- This piece holds two measuring cameras and their computer inside a sealed underwater housing. Their relation to each other must not change after calibration, even when the set is taken out.
- Datum: middle of the face that bears on the housing's front wall.
- Cameras: lens axes at x ±83, lens barrels 33 mm across pointing through towards the front. Each body is 40 mm square, weighs 150 g and has two M3 threads, at (+15, +15) and (−15, −15) from its axis.
- Computer: 190 g, between the cameras on the rear face, with two M3 screws at x ±33.
- Housing: M4 threads at (±47, ±22), and 3 mm dowels at (±20, 0); its front wall has 60 mm openings on the lens axes.
- Room: 246 × 86 mm with round ends.
- Dry air; handling shocks. 30 a year.

Calibration depends on the two cameras keeping their places relative to each other, so both are screwed to one rigid piece rather than to the housing. It is 6 mm 6061-T6, the same alloy family as a usual marine housing, milled from one side so that all holes share one setting, then faced to thickness and anodised.

The outline is 224 × 64 mm with round ends, which leaves 11 mm to the housing all round. Openings of 34 mm clear the 33 mm lenses by 0.5 mm a side and leave at least 12 mm of metal at the plate's ends.

The dowel holes are 3.02 mm. Their play lets the plate slip on by hand, and it moves both cameras together, so the stereo relation stays. The four M4 holes have clearance and only clamp. The computer's M3 threads are cut right through the plate, which saves nuts in a closed space.

CAD program (FreeCAD, mm):

```python
"""Camera plate."""

import FreeCAD as App
import Part
from FreeCAD import Vector

CLEAR = {2: 2.4, 2.5: 2.9, 3: 3.4, 4: 4.5, 5: 5.5, 6: 6.6}
HEAD_SPAN = 160
BASELINE = 166
CAMERA_PLATE_T, STEREO_SCREW, HEAD_COMPUTER_SCREW_X = 6, 15, 33
PLATE_SCREWS, PLATE_DOWELS = [(x, y) for x in (-47, 47) for y in (-22, 22)], [(-20, 0), (20, 0)]
SIDES = (1, -1)


def holes(points, d):
    """Cylinders through the plate's thickness."""
    return [Part.makeCylinder(d / 2, CAMERA_PLATE_T, Vector(x, y, -CAMERA_PLATE_T)) for x, y in points]


def stadium(radius, z=0):
    """The plate's outline: two half circles, their centres HEAD_SPAN apart."""
    x = HEAD_SPAN / 2
    a, b = Vector(-x, -radius, z), Vector(x, -radius, z)
    c, d = Vector(x, radius, z), Vector(-x, radius, z)
    edges = [
        Part.LineSegment(a, b).toShape(),
        Part.Arc(b, Vector(x + radius, 0, z), c).toShape(),
        Part.LineSegment(c, d).toShape(),
        Part.Arc(d, Vector(-x - radius, 0, z), a).toShape(),
    ]
    return Part.Face(Part.Wire(edges))


EYES = [(side * BASELINE / 2, 0) for side in SIDES]
STEREO_SCREWS = [(x + side * STEREO_SCREW, side * STEREO_SCREW) for x, _ in EYES for side in SIDES]

plate = stadium(32, -CAMERA_PLATE_T).extrude(Vector(0, 0, CAMERA_PLATE_T))
plate = plate.cut(
    holes(EYES, 34)
    + holes(PLATE_SCREWS, CLEAR[4])
    + holes(STEREO_SCREWS, CLEAR[3])
    + holes(PLATE_DOWELS, 3.02)
    + holes([(side * HEAD_COMPUTER_SCREW_X, 0) for side in SIDES], 3)
)

result = plate
Part.show(result)
```
